This link is one of a pair that ties the tilting carrier of a crane-hung glass lifter to its boom. It joins two parallel 16 mm pins, 205 mm apart, and turns on each through a flanged plain bush of 18 mm outside diameter and 12 mm length, pressed in from the side that faces the boom. The pins leave 15 mm for the link's thickness between the bush flange and the shim. It pulls with up to 8.1 kN and swings about 14 degrees, slowly and by hand, outdoors in dry weather. We need 600 a year.

The link only pulls, so a straight flat bar shape is enough. I cut it by laser from 15 mm S355 and ream the two 18 mm bush seats in a jig, 205 mm apart, because a laser-cut hole isn't true enough for a press fit. On the side that faces the boom, each seat has a 1 mm × 45° chamfer. Against a sharp edge, the small radius under the bush's flange would hold it a few tenths of a millimetre off the link, for which the pins leave no room. The link on the boom's other side is the same piece, turned over.

The bar is 38 mm wide. Across a seat that leaves 20 × 15 = 300 mm² of steel, so 8.1 kN gives 27 MPa. The ends run 19 mm past the pin centres, which leaves 10 mm of metal beyond each seat, and makes the link 243 mm long. Its ends stay square, with 3 mm corners. The thickness fills the room on the pins and gives the bush a seat along its whole length behind the chamfer.

The model, in build123d:

```python
"""Upper link."""

import math
from build123d import *

def polar(length, angle, start=(0, 0)):
    return start[0] + length * math.cos(math.radians(angle)), start[1] + length * math.sin(math.radians(angle))


PLATE_T = 15
TILT = 90
UPPER_L, UPPER_ANGLE, LOWER_L, LOWER_ANGLE = 205, -35, 170, -15
FORK_UPPER, FORK_LOWER = (-205, 178), (-246, 55)
CHEEK_UPPER, CHEEK_LOWER = polar(UPPER_L, UPPER_ANGLE, FORK_UPPER), polar(LOWER_L, LOWER_ANGLE, FORK_LOWER)
LINK_W, LINK_CORNER_R = 38, 3
BUSH_D = 18
SEAT_CHAMFER = 1  # clears the radius under the bush's flange
QUADRANT_R = 61
STOP_D = 12
STOP_RADIUS = 45


def link_swings(tilt):
    """The angles by which the upper and the lower link have risen at that tilt."""
    carrier = Vector(CHEEK_UPPER) - Vector(CHEEK_LOWER)
    carrier = carrier.rotate(Axis.Z, -tilt)
    span = Vector(FORK_LOWER) + carrier - Vector(FORK_UPPER)
    corner = math.acos((UPPER_L**2 + span.length**2 - LOWER_L**2) / (2 * UPPER_L * span.length))
    upper = math.degrees(math.atan2(span.Y, span.X) + corner)
    lower = Vector(polar(UPPER_L, upper, FORK_UPPER)) - carrier - Vector(FORK_LOWER)
    return upper - UPPER_ANGLE, math.degrees(math.atan2(lower.Y, lower.X)) - LOWER_ANGLE


UPPER_SWING, LOWER_SWING = link_swings(TILT)
QUADRANT_SWEEP = TILT + LOWER_SWING
STOP_ANGLE = 180 - math.degrees(math.asin((LINK_W + STOP_D) / 2 / STOP_RADIUS))
QUADRANT_END = STOP_ANGLE - QUADRANT_SWEEP - math.degrees(math.asin(STOP_D / 2 / STOP_RADIUS))
TILT_HOLE = 13


def link_outline(length, quadrant=False):
    """Origin on the boom's pin."""
    with BuildSketch() as outline:
        with Locations((length / 2, 0)):
            RectangleRounded(length + LINK_W, LINK_W, LINK_CORNER_R)
        if quadrant:
            with BuildLine():
                CenterArc((length, 0), QUADRANT_R, 180, 180 + QUADRANT_END)
                Polyline(polar(QUADRANT_R, QUADRANT_END, (length, 0)), (length, 0), (length - QUADRANT_R, 0))
            make_face()
    return outline.sketch


length = UPPER_L
lock_holes = ()

with BuildPart() as part:
    extrude(link_outline(length, bool(lock_holes)), PLATE_T)
    with Locations((0, 0), (length, 0)):
        Hole(BUSH_D / 2)
    # The seats' edges on the side that faces the boom, without the outline's corners
    chamfer([e for e in part.edges().filter_by(GeomType.CIRCLE).group_by(Axis.Z)[0] if e.radius > LINK_CORNER_R], SEAT_CHAMFER)
    for at in lock_holes:
        with Locations(at):
            Hole(TILT_HOLE / 2)

result = part.part
```
